Background: the electrics of a benchtop robot stand on a floor plate that draws out to the rear. This panel is the drawer's front and carries the connections.

Positions are across from the middle, positive to the right as seen from the robot's front, and up from the bench.

- Frame: 640 mm wide, 15 to 128 mm up. M4 threads at ±306.5, 45 and 103.5 up.
- Floor plate: M4 threads at −180, 0 and 180, 30 up.
- Deck: its strips end 8 mm short of the frame's rear end. That gap must be closed, except within 47 mm of the middle, where an axis housing runs through. Above 128 mm that housing is 120 mm wide, and its edges overhang the gap.
- At 70 up: IEC inlet at −245 (body 27.1 × 47.1, M3 screws 40 apart), M12 fuse holder at −120, 60 mm fan at 130 (screws on a 50 mm square), 12 mm socket at 215, 16 mm socket at 255.
- An M4 earth stud at −215, 100 up.

All the openings lie in one flat face, so the panel is laser-cut from 1.9 mm steel. Steel also takes pressed-in fasteners: the earth stud and the inlet's two M3 nuts, which nobody could hold from behind once the drawer is wired.

The gap in the deck is closed by the panel itself. Its top edge is bent forward into two flanges, which end 0.4 mm short of the strips. Each is 245 mm wide, and between them the axis housing passes. Its edges lie over the inner 12.5 mm of each flange, with their underside at 128 mm. Flanges flush with the deck would touch them there, with no room for the powder coat or the bend's tolerance, so the flanges' tops lie 0.4 mm lower, at 127.6 mm.

The fan blows through seven slots, 5 mm high at a pitch of 8 mm, cut to the fan's round outline. The bars between them are part of the sheet, so no separate guard is needed.

Four screws hold the panel to the frame, and three join it to the floor. With the outer four out, panel and floor draw out together. It is powder-coated, with the earth contacts masked.

The part in build123d (millimetres):

```python
"""Rear panel, lying on its outer face: x is across from the middle, y up from the bench, and z forward into the robot."""

import math
from typing import NamedTuple
from build123d import *

SHEET = 1.9
FOOT, DECK = 15, 128  # underside and top of the base
HALF, DEPTH = 320, 500
SIDE_W = 27
INNER = HALF - SIDE_W
STRIP_W = 123
STRIP_L = 492
STRIP_X = (INNER - 1.5 * STRIP_W, INNER - STRIP_W / 2)
ROWS = (45, 103.5)  # the side members' two bolt rows
DRAWER_X, DRAWER_Z = (-180, 0, 180), 30  # the screws that join the panel to the floor
EARTH, PANEL_EARTH_Z = (-215, 460), 100
PANEL_Z, INLET_X, FUSE_X, FAN_X, FAN_HOLES, SIGNAL_X, SOCKET_X = 70, -245, -120, 130, 50, 215, 255


def facing(origin, z_dir, x_dir=None):
    return Location(Plane(origin=origin, x_dir=x_dir, z_dir=z_dir))


BACK = (0, 1, 0)
UP = (0, 0, 1)
CLEARANCE = {3: 3.4, 4: 4.5, 5: 5.5, 6: 6.6}
CLINCH = {3: (4.2, 6.3, 1.5), 4: (5.4, 7.9, 2)}  # self-clinching nuts: hole, body and height
REAM_SHORT = 0.6
POINT = 0.3  # length of a drill's point, in diameters


class Holes(NamedTuple):
    """Like holes, drilled along way from the mouths at."""
    d: float
    depth: float
    way: tuple
    at: list
    tap: float = 0
    pitch: float = 0
    thread: float = 0
    bore: tuple = ()  # counterbore: diameter, depth
    sink: float = 0  # countersink diameter
    ream: float = 0


def clinched(m, way, at):
    """Holes in sheet for self-clinching nuts or standoffs; way is that of the screws."""
    return Holes(CLINCH[m][0], SHEET + 0.5, way, at)


def grid(dx, dy, z=0, x=0, y=0):
    return [(x + i * dx / 2, y + j * dy / 2, z) for i in (-1, 1) for j in (-1, 1)]


def outline(corners, mode=Mode.ADD):
    """Adds a closed outline to the open sketch; a corner is (x, y) or (x, y, radius)."""
    face = Face(Wire.make_polygon([c[:2] for c in corners]))
    for x, y, radius in (c for c in corners if len(c) == 3):
        face = face.fillet_2d(radius, [face.vertices().sort_by_distance((x, y, 0))[0]])
    add(face, mode=mode)


def turned(corners):
    """A solid of revolution about z from corners (radius, z)."""
    with BuildPart(mode=Mode.PRIVATE) as part:
        with BuildSketch(Plane.XZ):
            outline(corners)
        revolve(axis=Axis.Z)
    return part.part


def drill(holes):
    """Cuts the holes from the open part."""
    for h in holes:
        r = (h.tap or h.ream or h.d) / 2
        mouth = h.bore[0] / 2 if h.bore else r
        side = [(h.sink / 2, 0), (mouth, mouth - h.sink / 2)] if h.sink else [(mouth, 0)]
        if h.bore:
            side += [(mouth, -h.bore[1]), (r, -h.bore[1])]
        if h.tap or h.ream:
            side += [(x, -(h.thread or h.depth - REAM_SHORT)) for x in (r, h.d / 2)]
        cutter = turned([(0, 0), *side, (h.d / 2, -h.depth), (0, -h.depth - POINT * h.d)])
        with Locations(*[facing(at, -Vector(h.way)) for at in h.at]):
            add(cutter, mode=Mode.SUBTRACT)


def flange(middle, out, width, height, t):
    """Bends a flange up from the edge of the open sheet, with an inside radius of t; its outer face lies 2 t beyond middle."""
    plane = Plane(origin=(*middle, 0), x_dir=out, z_dir=Vector(out).cross(Vector(UP)))
    with BuildSketch(plane, mode=Mode.PRIVATE) as section:
        outline([(-t, 0), (2 * t, 0, 2 * t), (2 * t, height), (t, height), (t, t, t), (-t, t)])
    extrude(section.sketch, amount=width / 2, both=True)


PANEL_SCREWS = [(i * (HALF - SIDE_W / 2), z, 0) for i in (-1, 1) for z in ROWS]
FAN_SCREWS = grid(FAN_HOLES, FAN_HOLES, 0, FAN_X, PANEL_Z)
INLET_SCREWS = clinched(3, UP, [(INLET_X + i * 20, PANEL_Z, 0) for i in (-1, 1)])

FLANGE_DROP = 0.4  # from the deck to the flanges' tops: room under the axis housing for the powder coat and the bend's tolerance
edge, gap = DECK - FLANGE_DROP - 2 * SHEET, STRIP_X[0] - STRIP_W / 2
with BuildPart() as panel:
    with BuildSketch():
        with Locations((0, (FOOT + edge) / 2)):
            RectangleRounded(2 * HALF, edge - FOOT, 2)
        with Locations(*PANEL_SCREWS, *[(x, DRAWER_Z) for x in DRAWER_X]):
            Circle(CLEARANCE[4] / 2, mode=Mode.SUBTRACT)
        with Locations((INLET_X, PANEL_Z)):
            RectangleRounded(27.5, 47.5, 1.5, mode=Mode.SUBTRACT)  # IEC C14 inlet with switch and fuse
        with Locations((SOCKET_X, PANEL_Z)):
            Circle(8.1, mode=Mode.SUBTRACT)  # GX16 socket of the pendant
        with Locations((SIGNAL_X, PANEL_Z), (FUSE_X, PANEL_Z)):
            Circle(6.15, mode=Mode.SUBTRACT)  # GX12 socket of the 24 V signals, and the fuse holder
        with Locations((EARTH[0], PANEL_EARTH_Z)):
            Circle(2, mode=Mode.SUBTRACT)
        with Locations(*FAN_SCREWS):
            Circle(2.6, mode=Mode.SUBTRACT)
        for y in range(-24, 25, 8):  # fan grille
            with Locations((FAN_X, PANEL_Z + y)):
                SlotOverall(round(2 * math.sqrt(28 ** 2 - y ** 2)), 5, mode=Mode.SUBTRACT)
    extrude(amount=SHEET)
    for side in (-1, 1):
        flange((side * (gap + INNER) / 2, edge), BACK, INNER - gap - 1, DEPTH + SHEET - STRIP_L - 0.4, SHEET)
    drill([INLET_SCREWS])

result = panel.part
```
